Design the shaft of a brushless motor that drives a propeller directly at 28,000 rpm. Heights are from the motor's mounting face, shaft upright.

Two bearings with 4 mm bores sit at 1 to 5 mm and 9.5 to 13.5 mm. A 1 mm thick O-ring above the upper one is to be squeezed to 0.8 mm. The rotor's aluminium bell has a 5.2 mm bore from 15.1 to 18.5 mm and is pressed on from above. On it stands the propeller, 7 mm high with a 5.1 mm bore, then an M5 lock nut 5.7 mm high.

From below, an M3 screw with a washer holds the shaft in the lower bearing; undoing it alone should free the rotor. Thrust is 15 N upward. Expect pilots to put 3 N m on the propeller nut. 2,000 a year.

The nut, not the thrust, sizes this shaft. At 3 N m an M5 thread pulls about 3 kN, which is 240 MPa in the 4 mm relief below the thread and roughly 320 MPa with the twist. So I use 42CrMo4, hardened and tempered, where that is two fifths of yield. It is turned first; journal and bell seat are then ground in one holding, so they share an axis.

The journal is 3.99 mm and slides in the bearings, which lets the end screw alone free the rotor. A 7 mm flange, 0.8 mm thick, stops the bell and squeezes the O-ring. The seat above it is 5.23 mm, a heavy press: in the bell's 12.6 mm hub of 7075-T6 it makes about 430 MPa at the bore, where yield is 500. So 0.03 mm is the most by which seat and bore may overlap, tolerances included.

The stud ends at 32 mm with 8 mm of thread, enough for the whole nut. A 2.2 mm hollow in its top stops 3 mm down, leaving the nut's first 3.5 mm on a solid core. The M3 thread leaves only 0.5 mm of wall at the foot, so that screw is tightened lightly and secured with thread lock, since it alone keeps the rotor on the motor.

The part in FreeCAD (millimetres):

```python
"""Motor shaft. Hardened and tempered steel: 3 N m on the propeller's nut brings the relief to 320 MPa, two fifths of its yield."""

import FreeCAD as App
import Part
from FreeCAD import Vector

TUBE_H = 13.5
BEARING_W = 4
BEARING_Z = (1, TUBE_H - BEARING_W)
BELL_UNDER = 15.1
BELL_H = 18.5
BELL_BORE = 5.2
SHAFT_PRESS = 0.03
JOURNAL_D = 3.99  # slides into the bearings, so that the end screw alone frees the rotor
STUD_D, STUD_H, STUD_THREAD, STUD_RELIEF = 5, 13.5, 8, (4, 1.5)  # M5 propeller shaft
SHAFT_FLANGE, SHAFT_HOLLOW, END_THREAD = (7, 0.8), (2.2, 3), 6  # the hollow stops 3.5 above the nut's seat, so that the nut's first threads, which carry most, have a solid core
LEAD_IN = 0.3


def turned(profile):
    """A solid of revolution about z through (radius, z)."""
    points = [Vector(r, 0, z) for r, z in profile]
    face = Part.Face(Part.makePolygon(points + points[:1]))
    return face.revolve(Vector(0, 0, 0), Vector(0, 0, 1), 360)


j, s, seat, c = JOURNAL_D / 2, STUD_D / 2, (BELL_BORE + SHAFT_PRESS) / 2, LEAD_IN
foot, flange, top = BEARING_Z[0], BELL_UNDER - SHAFT_FLANGE[1], BELL_H + STUD_H
relief = top - STUD_THREAD

shaft = turned([(0, foot), (j - 0.15, foot), (j, foot + c), (j, flange), (SHAFT_FLANGE[0] / 2, flange), (SHAFT_FLANGE[0] / 2, BELL_UNDER), (seat, BELL_UNDER), (seat, BELL_H - 0.5), (s, BELL_H - 0.1),
                (s, relief - STUD_RELIEF[1]), (STUD_RELIEF[0] / 2, relief - STUD_RELIEF[1]), (STUD_RELIEF[0] / 2, relief), (s, relief), (s, top - 0.5), (s - 0.5, top), (0, top)])
shaft = shaft.cut(Part.makeCylinder(SHAFT_HOLLOW[0] / 2, SHAFT_HOLLOW[1], Vector(0, 0, top - SHAFT_HOLLOW[1])))
shaft = shaft.cut(Part.makeCylinder(1.5, END_THREAD, Vector(0, 0, foot)))  # M3 for the end screw

result = shaft
Part.show(result)
```
